Design the arm that ties a float to the head of a pool cleaner. All distances start at its hinge axis and mid-plane. The hinge barrel is 8.8 mm across and 45.2 mm long. The pin has a 5.6 mm shank with a head that seats 27 mm to the right, and a 4 mm neck with barbs that catch 31.5 mm to the left. The float is 49 mm across and 72 long, centred 156 mm out and 9.5 mm off the arm's line. Its tabs are 48.3 mm over their outer faces and carry 7 mm split studs at 114 mm, whose barbs catch 29 mm to each side. Behind the barrel lies a web 3 mm thick and 45.2 wide. It has ears that begin 8.5 mm from the axis and reach out to 12, from 22.6 to 28 mm out, on which the arm rests in air, at 103.5 degrees to the web. After 122 degrees of lift the arm must stop on the web, since 8 degrees later it would hit a turning ring. The float lifts with 0.9 N, in chlorinated water and sun; 30,000 a year.

The arm must spring over the float's studs, so it is PP, with two rails 52 mm apart. Each is a cross in section: a blade 3.6 mm thick that deepens from 9 mm at the eye to 21 at the stud, with side ribs 9 mm wide over both. A brace 19 mm wide and 2.5 thick, with a low rim along each edge, ties them near the hinge and leaves the far ends free to spread. The float's barbs then catch on a step in each boss and hold the rails together. A saddle in each rail takes the float's round side.

Heels on the rails land on the ears. A lug inside each eye meets the web's back about 6 mm from the axis. At 0.9 N × 156 mm the two share at most 23 N, about 1.7 MPa on their faces.

The mould parts along the side ribs and round the brace; a slide on each side forms eye, stud hole and saddle.

CAD program (build123d, mm):

```python
"""Float arm."""

import math
from build123d import *

DRAFT = math.tan(math.radians(0.6))  # long cores and ribs
LEAD_IN = 0.5
BARREL_R = 4.4
WEB_T = 3
WEB_RISE = 9
HEEL_R = 12
PIN_R = 2.8
PIN_NECK_R = 2
CATCH_AT, CATCH_BOSS_R = 31.5, 3.6  # the left eye's boss, behind which the pin's barbs catch
EYE_R, EYE_FROM, EYE_TO, EYE_FLOOR, EYE_RECESS_R = 8, 23, 35, 27, 5.4
RAIL_X, RAIL_T, RAIL_RIB_W, RAIL_RIB_T = 26, 3.6, 9, 3
RAIL_HALF_H = (4.6, 10.5)  # at the eye and at the stud
STUD_AT = 114
STUD_R = 3.5
BOSS_R = 6.2
BOSS_TO = 31
STUD_CATCH = 29
STUD_BARB = 0.6
STOP_LUG_FROM = 20  # a lug inside each eye meets the web, 8 degrees before the rails would meet the ring
BRACE_FROM, BRACE_TO, BRACE_Y, BRACE_T, BRACE_RIM = 25, 45, 3.5, 2.5, 1.5
FLOAT_AT, FLOAT_OFFSET = 156, 9.5
FLOAT_R = 24.5
ARM_REST, ARM_LIFT = 4.5, 122
RAIL_INSIDE = RAIL_X - RAIL_T / 2
SIDES = (1, -1)


def outline(plane, *corners):
    """A closed sketch through corners (u, v) or (u, v, corner radius)."""
    with BuildSketch() as flat:
        Polygon(*[c[:2] for c in corners], align=None)
        for u, v, radius in (c for c in corners if len(c) == 3):
            fillet(flat.vertices().sort_by_distance((u, v, 0))[0], radius)
    return plane * flat.sketch


def eye_bore(side):
    """The hole and recess of an eye: for the pin's shank and head on the right, for its neck and barbs on the left."""
    bore = (PIN_R if side > 0 else PIN_NECK_R) + 0.15
    floor = [(EYE_FLOOR, bore + 0.05)] if side > 0 else [(CATCH_AT, bore + 0.08), (CATCH_AT, CATCH_BOSS_R), (EYE_FLOOR, CATCH_BOSS_R + 0.1)]
    return outline(Plane.XY, *[(side * x, r) for x, r in ((EYE_FROM - 0.3, 0), (EYE_FROM - 0.3, bore), *floor, (EYE_FLOOR, EYE_RECESS_R - 0.2),
                                                          (EYE_TO - LEAD_IN, EYE_RECESS_R), (EYE_TO, EYE_RECESS_R + LEAD_IN), (EYE_TO, 0))])


def stud_bore(side):
    """The hole in a rail's boss, with the step on which the stud's barbs catch."""
    recess_r = STUD_R + STUD_BARB + 0.3
    return outline(Plane.XY.offset(-STUD_AT), *[(side * x, r) for x, r in ((RAIL_INSIDE - 1, 0), (RAIL_INSIDE - 1, STUD_R + 0.04), (STUD_CATCH, STUD_R + 0.1), (STUD_CATCH, recess_r),
                                                                           (EYE_TO, recess_r + 0.15), (EYE_TO, 0))])


def stop_lug():
    """Corners (y, z) of the lug inside an eye. The first two lie on the web's back when the arm is right up."""
    web = Plane.YZ.rotated((WEB_RISE + ARM_REST + ARM_LIFT, 0, 0))
    inner, outer = (web.from_local_coords((r, WEB_T / 2 + 0.02)) for r in (BARREL_R + 0.4, EYE_R - 0.6))
    return [(inner.Y, inner.Z), (outer.Y, outer.Z), (0.4 - EYE_R, 1.2), (0.4 - EYE_R, -1), (-BARREL_R - 0.4, -1)]


low, high = RAIL_HALF_H
rib_half, deep = RAIL_RIB_W / 2, FLOAT_OFFSET + FLOAT_R
brace_at, brace_w = (BRACE_FROM + BRACE_TO) / 2, BRACE_TO - BRACE_FROM
ear = math.radians(WEB_RISE + ARM_REST)
heel = (EYE_R + 0.5) * math.sin(ear) - WEB_T / 2 * math.cos(ear) - 0.02
with BuildPart() as rail:
    with BuildSketch(Plane.YZ.offset(RAIL_X)):
        add(outline(Plane.XY, (0, heel + 0.17), (HEEL_R, heel - 0.07), (HEEL_R, heel - 3, 1.5), (low + 0.6, -12, 4), (high, -STUD_AT), (high, 16 - FLOAT_AT), (2 - FLOAT_OFFSET, 15 - FLOAT_AT),
                    (8 - deep, 15 - FLOAT_AT), (8 - deep, 19.8 - FLOAT_AT), (-high, 2 - STUD_AT, 12), (-low, 0)))
    extrude(amount=RAIL_T, both=True)
    thin = RAIL_T / 2 - deep * DRAFT
    extrude(outline(Plane.XY, *[(RAIL_X + x, y) for x, y in ((RAIL_T / 2, 0), (thin, deep), (-thin, deep), (-RAIL_T / 2, 0), (-thin, -deep), (thin, -deep))]),
            amount=FLOAT_AT, both=True, mode=Mode.INTERSECT)
    # The saddle in which the float lies
    with Locations((RAIL_X, -FLOAT_OFFSET, -FLOAT_AT)):
        Cylinder(FLOAT_R + 0.05, 2 * RAIL_T, rotation=(0, 90, 0), mode=Mode.SUBTRACT)
    with BuildPart():
        # Side ribs; the inner one stops short of the float's tab
        for end, inner in ((STUD_AT - BOSS_R - 1.5, -rib_half), (STUD_AT, 0)):
            with BuildSketch(Plane.XY.offset(2 - EYE_R)):
                with Locations((RAIL_X + (inner + rib_half) / 2, 0)):
                    RectangleRounded(rib_half - inner, RAIL_RIB_T, 1.2)
            extrude(amount=EYE_R - 2 - end)
        # They dip into a shallow trough where the brace crosses
        with BuildSketch(Plane.XZ):
            with Locations((RAIL_X, -brace_at)):
                Rectangle(RAIL_RIB_W, brace_w)
        extrude(amount=-BRACE_Y - BRACE_T, taper=2)
        trough = outline(Plane.YZ, *[(y, -brace_at + z) for y, z in ((-3, 1.5 - brace_w / 2), (BRACE_Y, 2.2 - brace_w / 2), (BRACE_Y, brace_w / 2 - 2.2), (-3, brace_w / 2 - 1.5))])
        extrude(trough, amount=2 * RAIL_X, both=True, mode=Mode.SUBTRACT)
    with Locations(((RAIL_X + BOSS_TO) / 2, 0, -STUD_AT)):
        Cone(BOSS_R, BOSS_R - 0.5, BOSS_TO - RAIL_X, rotation=(0, 90, 0))
    revolve(outline(Plane.XY, (EYE_FROM - 0.1, 0), (EYE_FROM + 0.1, EYE_R, 0.8), (EYE_TO, EYE_R, 1.2), (EYE_TO, 0)), Axis.X)
    extrude(outline(Plane.YZ.offset(STOP_LUG_FROM), *stop_lug()), amount=RAIL_X - STOP_LUG_FROM, dir=(1, 0, 0))
with BuildPart() as arm:
    add(rail.part)
    mirror(about=Plane.YZ)
    for side in SIDES:
        revolve(eye_bore(side), Axis.X, mode=Mode.SUBTRACT)
        revolve(stud_bore(side), Axis((0, 0, -STUD_AT), (1, 0, 0)), mode=Mode.SUBTRACT)
    with BuildSketch(Plane.YZ):
        with Locations((BRACE_Y + BRACE_T / 2, -brace_at)):
            RectangleRounded(BRACE_T, brace_w - 1, 1)
        # A low rim runs along each edge of the brace
        with Locations((BRACE_Y, -brace_at)):
            with GridLocations(0, brace_w - 2 - BRACE_RIM, 1, 2):
                RectangleRounded(2 * BRACE_RIM, BRACE_RIM, 0.5)
    extrude(amount=RAIL_X, both=True)

result = arm.part
```
